Upper bearing of a tap's swinging spout. Heights in millimetres from the top face of the body's neck.
- Spout: a 19.7 brass spigot with a groove 17.46 across from -6.6 to +3. Above the groove a 20.5 shoulder rests on this part; the ledge below it pulls the part up when the spout lifts. The part must go on over the 19.7 end.
- Body: a 20 bore below the top face.
- Collar: a 25 bore above the face, and a lip with a 20.8 hole at 3.1.
- Loads: the spout's weight, 190 N of lift, and briefly 1,120 N sideways in the body's bore.
- Water up to 80 °C; smooth turning by hand without wear on the brass.
- 12,000 a year.

Acetal runs quietly on brass and moulds to size, so one moulded ring does three jobs. Its flange, 24.8 across and 3 thick, carries the spout on the neck and is held down by the collar. Its skirt, 19.94 across and 6.5 long, guides the spigot.

A 2 mm slit lets it spring over the 19.7 spigot. Flange and skirt bend together about a radius of 10.1, so the flange's rim is strained by about 2.3 x (1/10.1 - 1/11.2) = 2.2%. The slit also takes up heat. From 20 to 80 °C a closed ring would outgrow the bore by about 0.11, more than its 0.06 clearance.

Sideways load gives 1,120 / (17.5 x 5) = 13 MPa on the straight part of the bore. Once fitted, bore and collar surround the ring, so it cannot open out of its groove. A 0.2 flat opposite the slit keeps the gate mark off the running surface.

The model, in OpenSCAD:

```openscad
// Split ring. Its flange carries the spout and holds it down; its skirt is the upper bearing.

$fn = 96;

SOCKET_D = 20;
GUIDE_D = SOCKET_D - 0.06;
GUIDE_BORE = 17.5;
// the collar shuts in its flange, the socket its skirt
RING_D = 24.8;
RING_T = 3;
RING_SKIRT = 6.5;
RING_WAIST = -1.5;
RING_GAP = 2;
GATE_FLAT = 0.2;


profile = [
    [GUIDE_BORE / 2, -RING_SKIRT],
    [GUIDE_D / 2, -RING_SKIRT],
    [GUIDE_D / 2, 0],
    [RING_D / 2, 0],
    [RING_D / 2, RING_T],
    [GUIDE_BORE / 2 + 0.1, RING_T],
    [GUIDE_BORE / 2, RING_WAIST],
];

module ring() {
    rotate_extrude() polygon(profile);
}

module gap() {
    translate([-RING_D / 2, 0, 0])
        cube([RING_D / 2, RING_GAP, 20], center = true);
}

module flat() {
    translate([RING_D / 2 - GATE_FLAT, -RING_D / 2, -10])
        cube([1, RING_D, 20]);
}

difference() {
    ring();
    gap();
    flat();
}
```
